A door handle's plastic boss comes through a sheet-metal door, and this nut clamps it from behind.

- Boss: M22 x 1.5, but threaded only on the four corners of a square 20 mm across flats. The thread's root is 20.3 mm, and it runs from 1.2 to 17.2 mm behind the door's front face, on one corner only to 8.2. Above the first turn the corners are solid, 22 mm across, for up to 2.7 mm behind that face.
- Door: 2 to 4 mm thick, with a hole 22.5 mm round and flats 20.1 mm apart.
- A steel lug turns inside the boss, out to 9.9 mm radius, and must stay free.
- Tightened to 5 Nm with a spanner; it must not shake loose.
- The plastic thread must not be overloaded.
- Inside a cabinet, dry. One per handle, 50,000 a year.

At 5 Nm an M22 thread clamps with about 5 / (0.2 x 0.022) = 1.1 kN. That is little for metal, so die-cast zinc serves, bored and threaded afterwards and nickel plated. The height of 6 mm is there for the plastic thread, which bears on its corners only.

A hexagon of 27 mm across flats leaves a seat round the 22.5 mm hole. Six teeth, 0.4 mm high, stand near its corners and bite the door, which locks the nut without a second part.

The first 1.2 mm is relieved to 22.6 mm, so the nut passes the thread's run-out. The 20.5 mm bore clears the boss's thread root and the turning lug. The hexagon has 1° of draft for the die, and its outer end is chamfered.

CAD program (CadQuery, mm):

```python
"""Fixing nut, from its seat on the door's back; Z points away from the door."""

import math
import cadquery as cq

DRAFT = 1
BOSS_D = 22
BOSS_PITCH = 1.5
THREAD_ROOT = 20.3
NUT_AF, NUT_H, NUT_RELIEF_D, NUT_RELIEF = 27, 6, 22.6, 1.2  # the relief passes the thread's run-out
NUT_BORE, NUT_ROOT, NUT_TURNS = 20.5, 22.1, 5  # M22 x 1.5, drawn to mesh with the boss's moulded turns
TOOTH_D, TOOTH_TIP, TOOTH_H = 1.8, 0.6, 0.4  # they bite the door and lock the nut


def thread_grooves(root, flat, mouth, first, turns):
    """Whole turns of the M22 thread's groove, up from height first: flat wide at radius root, open at radius mouth."""
    wide = flat / 2 + abs(mouth - root) * math.tan(math.radians(30))
    groove = (
        cq.Workplane("XZ")
        .polyline([(root, -flat / 2), (mouth, -wide), (mouth, wide), (root, flat / 2)])
        .close()
        .sweep(cq.Wire.makeHelix(BOSS_PITCH, BOSS_PITCH, BOSS_D / 2), isFrenet=True)
    )
    return [groove.translate((0, 0, first + k * BOSS_PITCH)) for k in range(turns)]


threaded = True

corner_r = NUT_AF / math.sqrt(3)
corners = [
    (corner_r * math.cos(math.radians(a)), corner_r * math.sin(math.radians(a)))
    for a in range(30, 390, 60)
]
hexagon = cq.Workplane("XY").polyline(corners).close().extrude(NUT_H, taper=DRAFT)
nut = (
    cq.Workplane("XY")
    .circle(corner_r + 0.1)
    .extrude(NUT_H)
    .faces(">Z")
    .edges()
    .chamfer(1)
    .intersect(hexagon)
    .faces(">Z")
    .workplane(origin=(0, 0, NUT_H))
    .hole(NUT_BORE)
)
if threaded:
    for groove in thread_grooves(NUT_ROOT / 2, BOSS_PITCH / 8, THREAD_ROOT / 2, -BOSS_PITCH / 2, NUT_TURNS):
        nut = nut.cut(groove)
nut = nut.cut(cq.Workplane("XY").circle(NUT_RELIEF_D / 2).extrude(NUT_RELIEF))

tooth = cq.Solid.makeCone(TOOTH_TIP / 2, TOOTH_D / 2, TOOTH_H, pnt=cq.Vector(0, 0, -TOOTH_H))
teeth = cq.Workplane("XY").polarArray(NUT_AF / 2, 30, 360, 6).eachpoint(lambda loc: tooth.moved(loc))
nut = nut.union(teeth)

result = nut
```
